The forearm roll of a robot arm is driven through a spur stage, and this is its larger gear. It sits on the hollow input shaft of a strain-wave reducer.

From the shaft's seat face: a pilot of Ø42 less 0.04 runs on through the gear, and six M4 threads, 10 deep, lie on Ø53. A bearing housing's wall stands 18 mm from the seat, and the screw heads must clear it too.

The pinion has module 1.25, 32 teeth and 20° pressure angle. Its axis is 55 mm away, and its teeth reach from 1 below the seat to 13 above. It brings up to 5.7 N m and turns at up to 6,000 rpm, reversing all the time, in grease. Play at the teeth should stay near 0.2 mm. Make it for 300 robots a year, one in each.

Centre distance and pinion settle the teeth: 2 × 55 / 1.25 - 32 = 56, with a tip diameter of 72.5 mm. Each tooth is 0.1 mm thinner than nominal; with a pinion thinned alike that gives the 0.2 mm of play.

The width is 12 mm. With M4 heads 4 high on top it fills 16 of the 18 mm, and the pinion overlaps it by 1 mm on each side, so small errors in position don't narrow the contact. The tooth force is 5.7 / 0.020 = 285 N, and root stress about 285 / (12 × 1.25 × 0.42) = 45 MPa.

Wear from constant reversing matters more than strength, so I take 16MnCr5, turned, hobbed and case-hardened. The Ø42 bore is ground afterwards, because it centres the teeth. The wheel is a plain disc with six Ø4.5 holes; at this size a recess would save little weight.

The model, in CadQuery:

```python
"""J4 wheel."""

import math
import cadquery as cq

LEAD = 0.5  # lead-in chamfer
CLEAR = {4: 4.5}
BACKLASH = 0.1


def polar(r, angle):
    return (r * math.cos(math.radians(angle)), r * math.sin(math.radians(angle)))


def teeth(module, count):
    """The outline of an involute spur gear of 20 degrees, with a tooth on +x."""
    pitch, pressure = module * count / 2, math.radians(20)
    base, root, tip = pitch * math.cos(pressure), pitch - 1.25 * module, pitch + module
    involute = lambda r: math.tan(math.acos(base / r)) - math.acos(base / r)
    half = lambda r: math.degrees((math.pi * module / 2 - BACKLASH) / (2 * pitch) + involute(pitch) - involute(max(r, base)))
    radii = [root, (root + tip) / 2, tip]
    outline = cq.Workplane("XY")
    for k in range(count):
        middle = 360 * k / count
        rise, fall = ([polar(r, middle + side * half(r)) for r in radii] for side in (-1, 1))
        outline = outline.lineTo(*rise[0]) if k else outline.moveTo(*rise[0])
        outline = outline.threePointArc(rise[1], rise[2]).lineTo(*fall[2]).threePointArc(fall[1], fall[0])
    return outline.close()


J4_WHEEL_BORE = 42
J4_WHEEL_BOLTS = 26.5, 6  # radius of their circle, count

module, count, width = 1.25, 56, 12
tip = module * (count / 2 + 1)
bore = J4_WHEEL_BORE / 2

# The blank, with chamfers that run out past the tips of the teeth
blank = (
    cq.Workplane("XZ")
    .polyline([
        (tip - LEAD, width),
        (tip + LEAD, width - 2 * LEAD),
        (tip + LEAD, 2 * LEAD),
        (tip - LEAD, 0),
        (bore + LEAD, 0),
        (bore, LEAD),
        (bore, width - LEAD),
        (bore + LEAD, width),
    ])
    .close()
    .revolve(360, (0, 0, 0), (0, 1, 0))
)

bolt_circle, bolts = J4_WHEEL_BOLTS
holes = (
    cq.Workplane("XY", origin=(0, 0, -1))
    .polarArray(bolt_circle, 0, 360, bolts)
    .circle(CLEAR[4] / 2)
    .extrude(width + 2)
)

result = teeth(module, count).extrude(width).intersect(blank).cut(holes)
```
